The electronics tray of a small underwater boat slides out aft. It needs a catch that staff work with one finger; 3,000 a year. Datum: the boat's nose on its axis; y aft, z up, mm.
- Mounting: the flat ends of two ribs, 2 wide, on the side of an ABS frame, each with a peg 2 x 3 high, at y 60 and 70, z 0.5. Beside the arm the frame lies 0.3 further outboard.
- Tray: underside at z 5, 3 thick. Its slots, centred 1.5 inboard of those flat ends, are 4 wide and 9 long; one starts at y 132.7 with the tray home, the other 79.7 further forward.
- Both slots must hold against a pull aft. A fixed cheek, from y 140.3 aft and from z 1 up, can take that pull.
- Pushing the tray in must need no finger.
- Between the slots, a light drag on the tray is welcome.
- The hull's mouth is at y 168; release with about 3 N from outside it.

A catch that lies in one plane can be cut flat, so this is a single laser-cut piece of 3 mm ABS sheet. It cements to the ABS frame over the two pegs.

From its root at y 73 a spring arm, 6.5 mm deep, runs aft. Its tooth stands 2.5 mm into the tray's slot. The front face is square and holds; the back slopes at 30 degrees, so the incoming tray presses it down. The heel stands 0.3 mm short of the cheek, so the slender arm at first holds a pull on the tray alone. A 50 N tug, 5 mm above the arm's middle, puts 50 / 19.5 + 50 x 5 x 3.25 / 69 = 14 MPa on it, against about 40 at yield. But it also bends the arm down: without friction by 50 x 5 x 60² / (2 x 2,200 x 69) = 3 mm, which would draw the tooth out of the slot. Only friction on the square face holds it up. That takes a coefficient of 3 x 5 / (2 x 60) = 0.13, and dry ABS on ABS has about 0.3. Grease could let it slip, so keep tooth and slots free of it, and try the first pieces in both slots with a 50 N pull. At about 100 N, and 29 MPa, the arm has stretched 0.14 mm and its tilt has moved the heel's top another 0.15, so the heel bears on the cheek.

Held down by the tray, the arm pushes back with 3 x 2,200 x 69 x 2.5 / 61³ = 5 N, which gives the drag. The tab reaches y 180, 12 mm outside the mouth. About 3 N there, 100 mm from the root, lowers the tooth clear at roughly 0.65% strain. Generous radii lead into the root and the tab.

The part in FreeCAD (millimetres):

```python
"""Tray latch. Cut from the tray's sheet; x is the hull's y, and y its z."""

import math
import FreeCAD as App
import Part
from FreeCAD import Vector

BOND = 0.1  # cement line
RING_Y = 145.5
FRAME_END = RING_Y - 0.2
FRAME_T = 2
LATCH_FRONT, LATCH_ROOT, LATCH_END = 56, 73, 180
LATCH_TOP, LATCH_H = 4.5, 6.5
LATCH_PEG_YS, LATCH_PEG_Z, LATCH_PEG_H = (60, 70), 0.5, 3
TOOTH_Y, TOOTH_L, TOOTH_TOP = 133, 7, 7.5
TOOTH_LAND, TOOTH_RAMP = 1.5, 30  # the ramp lets the tray be pushed in
CHEEK_Z = 1  # a cheek on the frame stands 0.3 behind the tooth and catches a hard pull on the tray; the arm rests up against it
LATCH_TAB_Z, LATCH_TAB_SIZE = -4, (14, 5)
TRAY_T = 3


def lean(length, angle):
    return length * math.tan(math.radians(angle))


def rounded_polygon(corners):
    """Closed wire through (x, y, radius) corners."""
    points = [Vector(x, y, 0) for x, y, r in corners]
    sides = []
    arcs = []
    for i, (x, y, r) in enumerate(corners):
        p = points[i]
        if not r:
            sides.append((p, p))
            arcs.append(None)
            continue
        u = (points[i - 1] - p).normalize()
        v = (points[(i + 1) % len(points)] - p).normalize()
        half = u.getAngle(v) / 2
        setback = r / math.tan(half)
        start, end = p + u * setback, p + v * setback
        middle = p + (u + v).normalize() * (r / math.sin(half) - r)
        sides.append((start, end))
        arcs.append(Part.Arc(start, middle, end).toShape())
    edges = []
    for i, (start, end) in enumerate(sides):
        edges.append(Part.LineSegment(sides[i - 1][1], start).toShape())
        if arcs[i]:
            edges.append(arcs[i])
    return Part.Wire(edges)


low, heel, tab = LATCH_TOP - LATCH_H, TOOTH_Y + TOOTH_L, LATCH_END - LATCH_TAB_SIZE[0]
foot, tab_low = 2 * LATCH_PEG_Z - LATCH_TOP, LATCH_TAB_Z - LATCH_TAB_SIZE[1]
top = [(LATCH_FRONT, LATCH_TOP, 1), (TOOTH_Y, LATCH_TOP, 0.3), (TOOTH_Y, TOOTH_TOP, 0), (TOOTH_Y + TOOTH_LAND, TOOTH_TOP, 1),
       (heel, TOOTH_TOP - lean(TOOTH_L - TOOTH_LAND, TOOTH_RAMP), 0), (heel, CHEEK_Z, 0.3), (FRAME_END + 1, CHEEK_Z, 5), (tab, LATCH_TAB_Z, 5), (LATCH_END, LATCH_TAB_Z, 2)]
bottom = [(LATCH_END, tab_low, 2), (tab - 2, tab_low, 10), (heel, CHEEK_Z - LATCH_H, 0), (TOOTH_Y - TOOTH_L, low, 10), (LATCH_ROOT + 6, low, 10), (LATCH_ROOT, foot, 3), (LATCH_FRONT, foot, 1)]

plate = Part.Face(rounded_polygon((top + bottom)[::-1]))
latch = plate.extrude(Vector(0, 0, TRAY_T))
slot_l, slot_h = FRAME_T + 2 * BOND, LATCH_PEG_H + 2 * BOND
for y in LATCH_PEG_YS:
    latch = latch.cut(Part.makeBox(slot_l, slot_h, TRAY_T + 2, Vector(y - slot_l / 2, LATCH_PEG_Z - slot_h / 2, -1)))

result = latch
Part.show(result)
```
